Each tooth of a servo motor's stator carries a wound coil. This piece covers the tooth at one end of the steel core, so that the wire never touches steel. Radii are from the motor's axis, heights from the core's end face.
- Tooth 8.5 mm wide, straight from radius 38.2 to 54.2. The yoke behind it has a 3 mm hole at radius 55.5.
- Coil of 1.25 mm wire, 40 turns, from radius 39 to 53.9. It builds up 4.3 mm thick at the inner end and 8.3 mm at the outer.
- The slots' film liners stand 2.5 mm above the core and turn in over the tooth's tips.
- Core bore radius 35, housing bore radius 60; 20 mm of height is free.
- 311 V supply, 105 °C, varnished after winding.
- 12 teeth, 30° apart. A lane 3 mm wide stays free down the middle of each slot for the winder's needle.
- Must stay put while the needle winds.
- 480,000 a year.

At 480,000 a year this is a moulding, in glass-filled PA6 of V0 grade, which stays stiff under the wire's pull. It parts at the face that lies on the core, and the parting steps up 2.6 mm under the inner flange, which overhangs the saddle's sides.

The saddle is as wide as the tooth and 4.6 mm high. Its top edges are rounded to 2 mm, so the wire bends without a kink. It is hollow underneath, which leaves walls of about 2 mm, but 3.7 mm at the outer end, where the saddle runs into the flange, and 5.3 mm at the peg's pad.

Two flanges hold the turns. The outer one is 13.1 mm high, just above the coil's 4.6 + 8.3 mm. The inner one is 9.3 mm high, over 4.6 + 4.3 mm. The inner flange begins 2.6 mm above the core, because the liners' ends, 2.5 mm high, pass beneath it.

A 2.9 mm peg is pressed into the yoke's hole and keeps the piece from sliding along the tooth until coil and varnish hold it. A plain round peg of that size would be 0.1 mm loose, and would let the piece turn about it and lift off the core. So the peg has four ribs, 3.15 mm across, which the 3 mm hole crushes. They hold the piece down until the first turn of wire pulls the saddle onto the core.

Against turning, two legs under the inner flange, 17 mm from the peg, reach 2 mm down into the slots on both sides of the tooth. They stand inside the liners with 0.1 mm of play, so the piece can turn by about 0.4° at most. They end 0.1 mm short of the coil and stay 0.3 mm clear of the needle's lane. If one leg had to take a wire pull of 50 N alone, 2.6 mm below its root, it would be bent at 50 × 2.6 / 1.5 = 87 MPa, against about 130 MPa that the dry material bears.

The part in build123d (millimetres):

```python
"""Tooth insulator."""

import math
from build123d import *

TOOTH_W = 8.5
YOKE_AT = 54.2
PEG_AT, PEG_D = 55.5, 3
SADDLE_H = 4.6
SADDLE_R = 2
COIL_FROM = 39
UP = (Align.CENTER, Align.CENTER, Align.MIN)


def span(middle, size):
    return middle - size / 2, middle + size / 2


def block(x, y, z, pull="z", draft=0, radius=0):
    """A block over three spans. With draft it narrows from the first end of the span named by pull to the second."""
    spans, k = (x, y, z), "xyz".index(pull)
    across, along, rise = spans[(k + 1) % 3], spans[(k + 2) % 3], spans[k][1] - spans[k][0]
    origin = [spans[k][0] if i == k else sum(s) / 2 for i, s in enumerate(spans)]
    plane = Plane(origin, [i == (k + 1) % 3 for i in range(3)], [math.copysign(i == k, rise) for i in range(3)])
    with BuildPart() as body:
        with BuildSketch(plane) as foot:
            Rectangle(abs(across[1] - across[0]), abs(along[1] - along[0]))
            if radius:
                fillet(foot.vertices(), radius)
        extrude(amount=abs(rise), taper=draft)
    return body.part


def peg(at, way, d, length, draft=0):
    """A round post or hole from a point along a direction, which narrows by its draft."""
    with BuildPart() as body:
        with Locations(Plane(at, z_dir=way).location):
            if draft:
                Cone(d / 2, d / 2 - length * math.tan(math.radians(draft)), length, align=UP)
            else:
                Cylinder(d / 2, length, align=UP)
    return body.part


CUFF = SADDLE_H - SADDLE_R  # the insulator's inner flange begins this high, over the liners' ends


def insulator_hollow():
    return block((COIL_FROM + 1, YOKE_AT - 1.5), span(0, TOOTH_W - 4), (0, CUFF), "z", 3, 0.5)


with BuildPart() as insulator:
    with BuildSketch(Plane.YZ.offset(COIL_FROM - 1)) as saddle:
        Rectangle(TOOTH_W, SADDLE_H, align=(Align.CENTER, Align.MIN))
        fillet(saddle.vertices().group_by(Axis.Y)[-1], SADDLE_R)
    extrude(amount=YOKE_AT + 1 - (COIL_FROM - 1))
    add(block((COIL_FROM - 1.3, COIL_FROM - 0.1), span(0, 17), (CUFF, SADDLE_H + 4.7), "z", 1))
    add(block((YOKE_AT + 0.1, YOKE_AT + 2.2), span(0, 25), (0, SADDLE_H + 8.5), "z", 1))
    add(block((YOKE_AT + 1, PEG_AT + 2.5), span(0, 7), (0, 2), "z", 1))
    add(insulator_hollow(), mode=Mode.SUBTRACT)
    add(peg((PEG_AT, 0, 0), (0, 0, -1), PEG_D - 0.1, 3, 1))
    for x, y in ((0.5, PEG_D + 0.15), (PEG_D + 0.15, 0.5)):  # four ribs that the hole crushes, so that the peg grips
        add(block(span(PEG_AT, x), span(0, y), (0, -3), "z", 2.5))
    for way in (1, -1):  # legs beside the tooth, inside the liners and short of the coil: they stop the piece from turning about its peg
        for depth, near, far in ((0.5, TOOTH_W / 2 + 0.35, 6), (1, 5.2, 8.3)):  # thinner next to the tooth, where the liner turns in
            add(block((COIL_FROM - depth, COIL_FROM - 0.1), (way * near, way * far), (CUFF, -2), "z", 0.5))

result = insulator.part
```
